- Closes a padded cuff round the shin of an exoskeleton wearer, and lets it be drawn tight.
- Datum: the middle of the mounting plate's outer face, on the outside of the shin; x forward, y towards the other leg.
- Start: a slot in the plate's rear wing, 42 mm long and 6 mm wide, centred at x = −31, y = 3. The wing is turned 15° towards the leg.
- Path: round the back and inner side of the cuff, which measures 140 mm front to back and 138 mm across, with corners of 56 mm radius. The strap is sewn to the cuff at the back only.
- Finish: the plug of a side-release buckle for 38 mm webbing, in front, from y = 83 to 105 mm. The plug has two bars for a sliding adjustment.
- Pull: the cuff passes 40 N between leg and frame.
- At least 90 mm of spare length for larger legs.
- Sweat and frequent re-adjustment. 200 a year.

The buckle sets the width at 38 mm, and this also passes the plate's 42 mm slot with 2 mm free on each side. Woven webbing 1 mm thick is flexible enough to turn round the narrow bars, and needs only cutting to length.

At the plate the strap passes through the slot, turns round the outer bar and is sewn back on itself. That end is permanent, so nothing can slip there. From it the strap follows the cuff round the back and inner side of the leg, where the pull presses the padding evenly.

At the buckle it goes over the plug's middle bar and back under the outer one. Tension then locks it, and lifting the plug lets it slide. The free tail is about 105 mm long and lies back along the strap round the inner front corner, ready to be let out for a larger shin.

CAD program (FreeCAD, mm):

```python
"""Shin plug strap."""

import math
import FreeCAD as App
import Part
from FreeCAD import Vector

WEB_T, WEB_W = 1, 38
TAIL_GAP, TAIL_TURN = 1.15, 90  # a plug strap's tail lies back on the strap, so many degrees round the body
CUFF_PLATE_T = 1.5
CUFF_FLAT = 46
WING_TURN = 15
WING_R = 3
WING_SLOT = (4, 10)
PAD_OFF = 4.3
SHIN_PAD = dict(across=138, deep=140, r=56)
BUCKLE_H = 8.5
BUCKLE_SOCKET = 41
BUCKLE_PLUG = 22
BUCKLE_BAR = 4


def turned(x, y, angle):
    """The vector (x, y), turned anticlockwise about Z."""
    return App.Rotation(Vector(0, 0, 1), angle).multVec(Vector(x, y, 0))


def polar(r, angle):
    """A point at this radius from the origin, its angle counted anticlockwise from +Y."""
    return turned(0, r, angle)


def course(rounds):
    """The straight runs of a band that passes round circles (x, y, r): r is positive where it turns left, 0 at its ends. Each is (start, end, heading)."""
    runs = []
    for (x0, y0, r0), (x1, y1, r1) in zip(rounds, rounds[1:]):
        heading = math.degrees(math.atan2(y1 - y0, x1 - x0) - math.asin((r1 - r0) / math.hypot(x1 - x0, y1 - y0)))
        runs.append((Vector(x0, y0, 0) - polar(r0, heading), Vector(x1, y1, 0) - polar(r1, heading), heading))
    return runs


def turns(rounds):
    """The angle through which the band turns at each circle."""
    runs = course(rounds)
    return [math.copysign((b[2] - a[2]) * math.copysign(1, r) % 360, r) for a, b, (_, _, r) in zip(runs, runs[1:], rounds[1:])]


def band(rounds, width, thick=WEB_T):
    """A strip of webbing, padding or sheet along its course in XY, its width along Z."""
    runs = course(rounds)
    bends = list(zip(turns(rounds), rounds[1:]))
    sides = []
    for off in (thick / 2, -thick / 2):
        side = []
        for i, (start, end, heading) in enumerate(runs):
            side.append(Part.LineSegment(start + polar(off, heading), end + polar(off, heading)).toShape())
            if i < len(bends):
                turn, (x, y, r) = bends[i]
                points = [Vector(x, y, 0) + polar(off - r, heading + turn * f) for f in (0, 0.5, 1)]
                side.append(Part.Arc(*points).toShape())
        sides.append(side)
    caps = []
    for tip, heading in ((runs[0][0], runs[0][2]), (runs[-1][1], runs[-1][2])):
        caps.append(Part.LineSegment(tip + polar(thick / 2, heading), tip - polar(thick / 2, heading)).toShape())
    outline = Part.Wire([*sides[0], caps[1], *reversed(sides[1]), caps[0]])
    strip = Part.Face(outline).extrude(Vector(0, 0, width))
    return strip.translated(Vector(0, 0, -width / 2))


def shifted(rounds, at, heading, hand=1):
    """Circles laid out along +x, moved to a point and a heading; hand -1 lays them to the other side."""
    moved = []
    for x, y, r in rounds:
        p = turned(x, hand * y, heading)
        moved.append((at[0] + p.x, at[1] + p.y, hand * r))
    return moved


def backward(rounds):
    return [(x, y, -r) for x, y, r in reversed(rounds)]


def leaving(circle, heading, run=2):
    """A band's end, a little after it has left a circle at this heading; before it meets the circle, if the run is negative."""
    x, y, r = circle
    p = Vector(x, y, 0) - polar(r, heading) + polar(run, heading - 90)
    return p.x, p.y, 0


def wider(circle, by):
    x, y, r = circle
    return x, y, r + math.copysign(by, r)


def eye(rise, bar=6.5):
    """The end of a strap that runs along +x, turns right round a bar and is sewn back on itself."""
    return [(0, -1.5, -1.5), (0, 1.5 - rise, -1.5), (-bar, 3 - rise, -3), (-bar - 10, -1.3, 0)]


BUCKLE_LIFT = 0.65
TAUT = 0.9  # an eye is drawn up this far, until it bears on its bar
PLUG_EYE = BUCKLE_PLUG - 3 * BUCKLE_BAR + TAUT
LADDER = [*eye(BUCKLE_H - 0.9)[:2], (2 * TAUT - BUCKLE_BAR, 2.4 - BUCKLE_H, -1.5), (2 * TAUT - BUCKLE_BAR - 3.05, -1.5 - TAIL_GAP, 1.5)]

WING = Vector(CUFF_FLAT / 2, CUFF_PLATE_T + WING_R, 0) - polar(WING_R + CUFF_PLATE_T / 2, WING_TURN)
WING_EYE = WING + turned(WING_SLOT[1] + TAUT, CUFF_PLATE_T / 2 + 1.1, WING_TURN)


def pad_corners(pad, r):
    """The four bends of a cuff, from the front one at its plate round the leg."""
    x, near, far = pad["deep"] / 2 - pad["r"], PAD_OFF + pad["r"], PAD_OFF + pad["across"] - pad["r"]
    return [(x, near, r), (x, far, r), (-x, far, r), (-x, near, r)]


def cuff_strap(pad):
    """The long strap from its tail, through the plug and round the leg."""
    corners, x = pad_corners(pad, pad["r"] + WEB_T / 2), pad["deep"] / 2 + BUCKLE_LIFT
    y = PAD_OFF + pad["across"] / 2 + (BUCKLE_SOCKET - BUCKLE_PLUG) / 2
    plate_eye, over = eye(CUFF_PLATE_T + 2.2), wider(corners[1], TAIL_GAP)
    tail = [*shifted(LADDER, (x, y + PLUG_EYE), 270, -1), over, leaving(over, 90 + TAIL_TURN, pad["deep"] - 2 * pad["r"])]
    return [*backward(tail), *corners[1:], *shifted(plate_eye, (-WING_EYE.x, WING_EYE.y), -WING_TURN)]


result = band(cuff_strap(SHIN_PAD), WEB_W)
Part.show(result)
```
